Big control throws need a long lever: this servo horn must offer holes for 1.2 mm wire on two opposite sides, out to at least 22 mm from the shaft, and stay steady when the rod pulls somewhat out of the horn's plane. The servo stalls at up to 0.62 N m. The shaft's end has 25 ridges, 5.9 mm over the crests and 5.4 in the roots, and stands 3.5 mm above the case; a 2.2 mm screw with a head 1.7 mm high and a 4.7 mm flange fixes the horn, and the head should not stick out where a rod can catch it. Allow a 64 mm swing circle, and plan for 200,000 a year.

In its own plane the horn is lightly loaded. The last hole lies 24.9 mm out, so the rod pushes with only 25 N, and an arm 2 mm thick and 11 wide beside the hub sees about 12 MPa. Unfilled nylon takes that easily and gives enough for a snug socket on the spline.

Out of plane, a flat arm this long would flex at its root. Two bowed ribs, 18 mm long and 1 high, run past the hub on one face, and a round boss 11.8 mm across and 1.1 high thickens the other.

The horn is 7.5 mm tall. Above the 3.1 mm socket and a 1.2 mm floor, that leaves a recess 3.2 mm deep, which swallows the screw head. Each arm has five holes, 3.3 mm apart.

The part in build123d (millimetres):

```python
"""Long horn, drawn upside down: the hub, which faces the case in use, points up, and z = 0 is the outer face."""

from math import atan, cos, pi, radians, sin, tan
from build123d import *

DRAFT = 0.5
SPLINE_TEETH, SPLINE_D, SPLINE_ROOT = 25, 5.9, 5.4  # 25T standard servo spline
SPLINE_GRIP = 0.03  # the socket is so much smaller across: a thumb's push
HORN_HOLE = 1.4
HUB_D = 8.9
HUB_EDGE = 0.6
HUB_BLEND = 0.5
HORN_EDGE = 0.2
SOCKET_DEPTH, HUB_FLOOR, HORN_SCREW_HOLE, HORN_RECESS_D = 3.1, 1.2, 2.5, 5.4
LONG_SPAN, LONG_TIP_R, LONG_ROOT_WIDTH, LONG_HEIGHT = 57, 3.6, 12.2, 7.5
LONG_FIRST_HOLE, LONG_PITCH, LONG_HOLES = 11.7, 3.3, 5
LONG_THICK, LONG_BOSS_D, LONG_BOSS_HEIGHT = 2, 11.8, 1.1
LONG_RIB_Y, LONG_RIB_LENGTH, LONG_RIB_HEIGHT, LONG_RIB_THICK = 4.5, 18, 1, 1
ON_BASE = (Align.CENTER, Align.CENTER, Align.MIN)


def above(z):
    """A sketch plane at that height, facing up."""
    return Plane.XY.offset(z)


def below(z):
    """A sketch plane at that height, facing down."""
    return Plane(origin=(0, 0, z), x_dir=(1, 0, 0), z_dir=(0, 0, -1))


def polar(r, angle):
    return (r * cos(angle), r * sin(angle))


def boss(d, root_z, top_z, angle, edge, blend):
    """A drafted round boss with a rounded top edge, blended into the face that it stands on."""
    top_r, foot_r, sunk_z = d / 2 - (top_z - root_z) * tan(radians(angle)), d / 2 + 1.1 * blend, root_z - blend
    with BuildPart() as part:
        with BuildSketch(Plane.XZ) as section:
            Polygon((0, sunk_z), (foot_r, sunk_z), (foot_r, root_z), (d / 2, root_z), (top_r, top_z), (0, top_z), align=None)
            fillet(section.vertices().sort_by_distance((top_r, top_z))[0], edge)
            fillet(section.vertices().sort_by_distance((d / 2, root_z))[0], blend)
        revolve(axis=Axis.Z)
    return part.part


def ring_of(tooth, teeth, first_tooth=0):
    """One tooth's edges, patterned round into a face."""
    with BuildSketch() as outline:
        add(Face(Wire([edge.rotate(Axis.Z, first_tooth + 360 * k / teeth) for k in range(teeth) for edge in tooth])))
    return outline.sketch


def serration(teeth, tip_d, root_d):
    """Rounded ridges round a shaft."""
    quarter, mid_r = pi / teeth / 2, (tip_d + root_d) / 4
    with BuildLine() as tooth:
        ThreePointArc(polar(mid_r, -quarter), polar(tip_d / 2, 0), polar(mid_r, quarter))
        ThreePointArc(polar(mid_r, quarter), polar(root_d / 2, 2 * quarter), polar(mid_r, 3 * quarter))
    return ring_of(tooth.edges(), teeth)


def spline_outline(grip=0):
    """The 25T serration."""
    return serration(SPLINE_TEETH, SPLINE_D - grip, SPLINE_ROOT - grip)


def horn_hub(base_z, height):
    """The hub, standing on the arms."""
    return boss(HUB_D, base_z, height, 2 * DRAFT, HUB_EDGE, HUB_BLEND)


def horn_bore(height):
    """What is taken out of a hub: spline socket with its lead-in, screw hole and recess for the screw's head."""
    with BuildPart() as bore:
        extrude(above(height - SOCKET_DEPTH) * spline_outline(SPLINE_GRIP), amount=SOCKET_DEPTH)
        with Locations(below(height)):
            Cone(SPLINE_D / 2 + 0.1, SPLINE_ROOT / 2 - 0.05, 0.4, align=ON_BASE)
        Cylinder(HORN_SCREW_HOLE / 2, height, align=ON_BASE)
        Cylinder(HORN_RECESS_D / 2, height - SOCKET_DEPTH - HUB_FLOOR, align=ON_BASE)
    return bore.part


def double_arm(span, tip_r, root_width, widest_at=0):
    """Two tapered arms along X with round tips."""
    tip_x = span / 2 - tip_r
    lean = atan((root_width / 2 - tip_r) / (tip_x - widest_at))
    heel = (tip_x + tip_r * sin(lean), tip_r * cos(lean))
    with BuildSketch() as arm:
        with BuildLine():
            Polyline(*([(0, root_width / 2)] if widest_at else []), (widest_at, root_width / 2), heel)
            ThreePointArc(heel, (span / 2, 0), (heel[0], -heel[1]))
            Polyline((heel[0], -heel[1]), (widest_at, -root_width / 2), *([(0, -root_width / 2)] if widest_at else []))
            mirror(about=Plane.YZ)
        make_face()
    return arm.sketch


arm_top = LONG_BOSS_HEIGHT + LONG_THICK
with BuildPart() as horn:
    with BuildSketch(above(LONG_BOSS_HEIGHT)):
        add(double_arm(LONG_SPAN, LONG_TIP_R, LONG_ROOT_WIDTH))
        for k in range(LONG_HOLES):
            with PolarLocations(LONG_FIRST_HOLE + k * LONG_PITCH, 2):
                Circle(HORN_HOLE / 2, mode=Mode.SUBTRACT)
    extrude(amount=LONG_THICK, dir=(0, 0, 1))
    fillet(horn.edges().group_by(Axis.Z)[-1], HORN_EDGE)
    Cylinder(LONG_BOSS_D / 2, LONG_BOSS_HEIGHT, align=ON_BASE)

    # A bowed rib each side of the hub
    with BuildSketch(Plane.XZ.offset(LONG_RIB_Y), Plane.XZ.offset(-LONG_RIB_Y)):
        with BuildLine():
            bow = ThreePointArc((-LONG_RIB_LENGTH / 2, arm_top), (0, arm_top + LONG_RIB_HEIGHT), (LONG_RIB_LENGTH / 2, arm_top))
            Line(bow @ 1, bow @ 0)
        make_face()
    extrude(amount=LONG_RIB_THICK / 2, both=True)
    add(horn_hub(arm_top, LONG_HEIGHT))
    add(horn_bore(LONG_HEIGHT), mode=Mode.SUBTRACT)

result = horn.part
```
